This shaft carries a track sprocket of a slope mower and drives it from the last gear, with 140 N m rated and 240 N m at peak. Measured outward from the gear case's middle plane, the gear (25 mm bore) sits from -23 to 23 mm, bearings of 25 x 52 x 15 start at -40, 25 and 300, a 25 mm lip seal from 41 to 48, and the sprocket's hub (25 mm bore) from 315 to 363, held by a 6 mm washer and an M16 castle nut with a 4 mm split pin. The track pulls sideways with up to 4 kN at 355 mm; between case and outer bearing the shaft runs inside a tube of 44.8 mm bore, and 600 shafts are needed a year.

The hard spot is just outside the outer bearing, where track pull and torque meet at the hub's keyways. At the inner end of the keys the bending moment is 4 kN x 37 mm = 148 N m. With 240 N m of torque on the slotted 25 mm section that makes about 220 MPa combined, before notch effects. I choose heat-treated 42CrMo4, which leaves room for those.

It is turned from 31.75 mm bar. The middle keeps the bar's size, so it ends in a shoulder at 300 mm, and the nut clamps hub and bearing ring against it. The shaft bends harder at the shoulder's inner corner than at the keys: 4 kN x 47.5 mm = 190 N m at the bearing's middle, and still about 185 N m at the corner, where a fatigue crack could start if it were sharp. So that corner has a radius of 0.6 mm, which stays clear of the bearing ring's own 1 mm corner. The 25 mm part stops at 361, 2 mm inside the hub's face, so that the washer presses on the hub and not on the shaft.

Gear and hub each get two 8 mm keyways on opposite sides, 45 and 40 mm long. Bearing seats and the seal's track are ground. An undercut 13 mm in diameter lets the M16 thread run out.

The part in CadQuery (millimetres):

```python
"""Half shaft."""

import math
import cadquery as cq

KEYS = {4: (4, 2.5, 1.8), 6: (6, 3.5, 2.8), 8: (7, 4, 3.3), 6.35: (6.35, 3.6, 2.9)}  # DIN 6885 and 1/4 inch: height, depth in shaft, depth in hub
BEARINGS = {6203: (17, 24.4, 40, 12), 6204: (20, 28.6, 47, 14), 6205: (25, 33.6, 52, 15)}  # bore, inner ring, outside, width
TIGHT = 0.02
LEAD_IN = 0.5
CASE_Y = 215
PAD_TOP = 52
BEARING_Z = 25
FINAL_KEY = 45
HUB_KEY = 40
KEY_ANGLES = (0, 180)
OUTPUT_SEAT = 25
OUTER_BEARING_Y = 515
SHOULDER_R = 0.6  # clear of the bearing ring's own 1 mm corner
SHAFT_START, SHAFT_BAR, SHAFT_THREAD_L = CASE_Y - BEARING_Z - 15, 31.75, 31
CASTLE_NUT, SHAFT_PIN = (13, 19, 22, 4.5), 4  # DIN 935 M16: height to the slots, height, crown, slot; and its split pin
HUB_Y = OUTER_BEARING_Y + 15
HUB_END = 578


def shaft_keyway(diameter, key, length, middle, angle=0):
    """A round-ended keyway's cutter for a shaft along z, at an angle from its +x side."""
    return (
        cq.Workplane("YZ", origin=(diameter / 2 - KEYS[key][1], 0, middle))
        .slot2D(length, key, 90)
        .extrude(key)
        .rotate((0, 0, 0), (0, 0, 1), angle)
    )


JOURNAL_END = HUB_END - 2 - CASE_Y
HUB_KEY_Z = (HUB_Y - CASE_Y + JOURNAL_END) / 2
NUT_Z = HUB_END + 6 - CASE_Y  # over a DIN 6340 washer
SHAFT_PIN_Z = NUT_Z + CASTLE_NUT[0] + CASTLE_NUT[3] / 2


def half_shaft_profile():
    """From the gear case's middle plane, z = 0, outward."""
    journal, bar = BEARINGS[6205][0] / 2 - TIGHT / 4, SHAFT_BAR / 2
    start, shoulder, end, tip = SHAFT_START - CASE_Y, OUTER_BEARING_Y - CASE_Y, JOURNAL_END, JOURNAL_END + SHAFT_THREAD_L
    arc_mid = SHOULDER_R * (1 - math.sqrt(0.5))
    return (
        cq.Workplane("XZ")
        .moveTo(0, start)
        .lineTo(journal - 1, start)
        .lineTo(journal, start + 2)
        .lineTo(journal, PAD_TOP)
        .lineTo(bar, PAD_TOP + 2)
        .lineTo(bar, shoulder)
        .lineTo(journal + SHOULDER_R, shoulder)
        .threePointArc((journal + arc_mid, shoulder + arc_mid), (journal, shoulder + SHOULDER_R))
        .lineTo(journal, end - 1)
        .lineTo(journal - LEAD_IN, end)
        .lineTo(6.5, end)
        .lineTo(6.5, end + 4)
        .lineTo(8, end + 4)
        .lineTo(8, tip - 1.5)
        .lineTo(6.5, tip)
        .lineTo(0, tip)
        .close()
    )


def make_half_shaft():
    shaft = half_shaft_profile().revolve(360, (0, 0), (0, 1))
    for angle in KEY_ANGLES:
        shaft = shaft.cut(shaft_keyway(OUTPUT_SEAT, 8, FINAL_KEY, 0, angle))
        shaft = shaft.cut(shaft_keyway(OUTPUT_SEAT, 8, HUB_KEY, HUB_KEY_Z, angle))
    pin_hole = cq.Workplane("YZ", origin=(0, 0, SHAFT_PIN_Z)).circle(SHAFT_PIN / 2).extrude(SHAFT_BAR, both=True)
    return shaft.cut(pin_hole)


result = make_half_shaft()
```
